Design the lower half of the sweeping roller's housing. Staff take it off to lift out the brush, and dirt must pass up through it. Coordinates are from the robot's axis and the floor, with the front at −y.

The upper half ends at z 22, on the roller's axis (y −60). Its mouth there spans x ±85.5 and y −100.5 to −31.5. It has M3 threads at x ±90, y −41 and −79. Three bearings, 22 mm across and 7 mm wide, start at x −92.5, 85.5 and 111.5. A belt pulley with 21.4 mm flanges turns at x 100; its belt leaves upward. The upper half lets the bearing at −x slide outward, so your half must hold it in place.

A rubber strip 164 mm long is bonded to the rear face. The roller's weight, about 3 N, rests on this part; belt and floor push upward. Stay at least 8 mm above the floor. Dust, grit and damp. We need 1,000 a year.

The part is an open frame with half a bearing seat at each end. Loads are light and the shape is involved, so it is moulded in ABS. The parting plane is the roller's axis, where the two halves of the housing meet.

The frame follows the mouth, 171 × 69 mm, with 2.5 mm walls that reach down to 9 mm above the floor. It has no bottom, so the brush meets the floor and dirt comes up freely. Its straight rear wall takes the rubber strip.

The half seats are 27 mm outside and 22 mm inside, and reach down to 8.5 mm above the floor. Each inner seat is 7.26 mm long for a 7 mm bearing. The one at −x has a shoulder on its outer side, and this keeps the roller home. At +x a half barrel runs on to x 121, round pulley and third bearing, to keep grit off the belt.

Four 3.4 mm holes in 2.5 mm lugs take thumb screws.

The model, in FreeCAD:

```python
"""Roller guard."""

import FreeCAD as App
import Part
from FreeCAD import Vector
from math import cos, radians, sin, tan

ROLLER_Y = -60
ROLLER_D = 50
ROLLER_PRESS = 3
ROLLER_HOOD = 28.5
MOUTH_Y = -100.5
GUARD_Z = 9
DUCT_WALL = 2.5
BEARING_X = 85.5
BELT_X = 100
SEAT_D, CASE_END, CASE_WALL, CHIMNEY_W = 27, 121, 1.9, 14.4  # the bearing seat runs on round the pulley; the case begins in line with the upper half's chimney, which is CHIMNEY_W wide and takes the belt up
OUTER_BEARING_X = 111.5
SIDES = (-1, 1)


def both(points):
    """Points on the +x side, with their twins on the -x side first."""
    return [(s * p[0], *p[1:]) for s in SIDES for p in points]


def oblong(w, h, r, at, z):
    x, y = w / 2 - r, h / 2 - r
    corners = [Vector(at[0] + i * x, at[1] + j * y, z) for i, j in ((1, 1), (-1, 1), (-1, -1), (1, -1))]
    if not r:
        return Part.makePolygon(corners + corners[:1])
    arcs = []
    for i, c in enumerate(corners):
        angles = [radians(90 * i + a) for a in (0, 45, 90)]
        arcs.append([c + Vector(r * cos(a), r * sin(a), 0) for a in angles])
    edges = []
    for i, points in enumerate(arcs):
        edges.append(Part.Arc(*points).toShape())
        edges.append(Part.LineSegment(points[2], arcs[(i + 1) % 4][0]).toShape())
    return Part.Wire(edges)


def drafted(w, h, r, z0, z1, draft=1, at=(0, 0)):
    """A rounded box that is w x h at z0 and narrows toward z1."""
    d = abs(z1 - z0) * tan(radians(draft))
    end = oblong(w - 2 * d, h - 2 * d, r - d if r else 0, at, z1)
    return Part.makeLoft([oblong(w, h, r, at, z0), end], True, True)


ROLLER_Z = ROLLER_D / 2 - ROLLER_PRESS
GUARD_LUGS = both([(90, ROLLER_Y + s * 19) for s in SIDES])


def rod(d, a, b):
    """A cylinder from a to b on the roller's axis."""
    return Part.makeCylinder(d / 2, abs(b - a), Vector(min(a, b), ROLLER_Y, ROLLER_Z), Vector(1, 0, 0))


def half_barrel(d, x0, x1):
    """Half a cylinder on the roller's axis, below it, with drafted ends."""
    return rod(d, x0, x1).common(drafted(abs(x1 - x0), 60, 0, ROLLER_Z, ROLLER_Z - 20, 0.6, ((x0 + x1) / 2, ROLLER_Y)))


def pulley_case(inset, end=None):
    """Half of the barrel round the pulley and the spindle's outer bearing."""
    return half_barrel(SEAT_D - 2 * inset, BELT_X - CHIMNEY_W / 2 + inset, end or CASE_END - inset)


def half_seats(body):
    """Adds half of each 608 bearing's seat with its screw lugs, and of the pulley's case, below the roller's axis."""
    parts = []
    for s in SIDES:
        parts.append(rod(SEAT_D, s * (BEARING_X - 1.5), s * (BEARING_X + 10)))
        parts.append(drafted(9.6, 47, 3, ROLLER_Z, ROLLER_Z - 2.5, 1, (s * (BEARING_X + 4), ROLLER_Y)))
    seats = parts[0].multiFuse(parts[1:])
    seats = seats.common(drafted(2 * (BEARING_X + 9), 60, 0, ROLLER_Z, ROLLER_Z - 20, 0.7, (0, ROLLER_Y)))
    body = body.multiFuse([seats, pulley_case(0)]).removeSplitter()
    body = body.cut(pulley_case(CASE_WALL, OUTER_BEARING_X - 0.3))
    body = body.cut(half_barrel(22, BELT_X, CASE_END - CASE_WALL))
    for s in SIDES:
        body = body.cut(half_barrel(22, s * (BEARING_X - 0.13), s * (BEARING_X + 7.13)))
        body = body.cut(rod(16, s * (BEARING_X - 4), s * (BEARING_X + 10)))
    return body


def guard_box(inset, z1):
    length = ROLLER_Y + ROLLER_HOOD - MOUTH_Y
    return drafted(2 * (BEARING_X - inset), length - 2 * inset, 0, ROLLER_Z, z1, 1, (0, MOUTH_Y + length / 2))


def make_roller_guard():
    p = guard_box(0, GUARD_Z).cut(guard_box(DUCT_WALL, GUARD_Z))
    p = half_seats(p)
    for x, y in GUARD_LUGS:
        p = p.cut(Part.makeCylinder(3.4 / 2, ROLLER_Z - GUARD_Z, Vector(x, y, GUARD_Z)))
    return p.removeSplitter()


result = make_roller_guard()
Part.show(result)
```
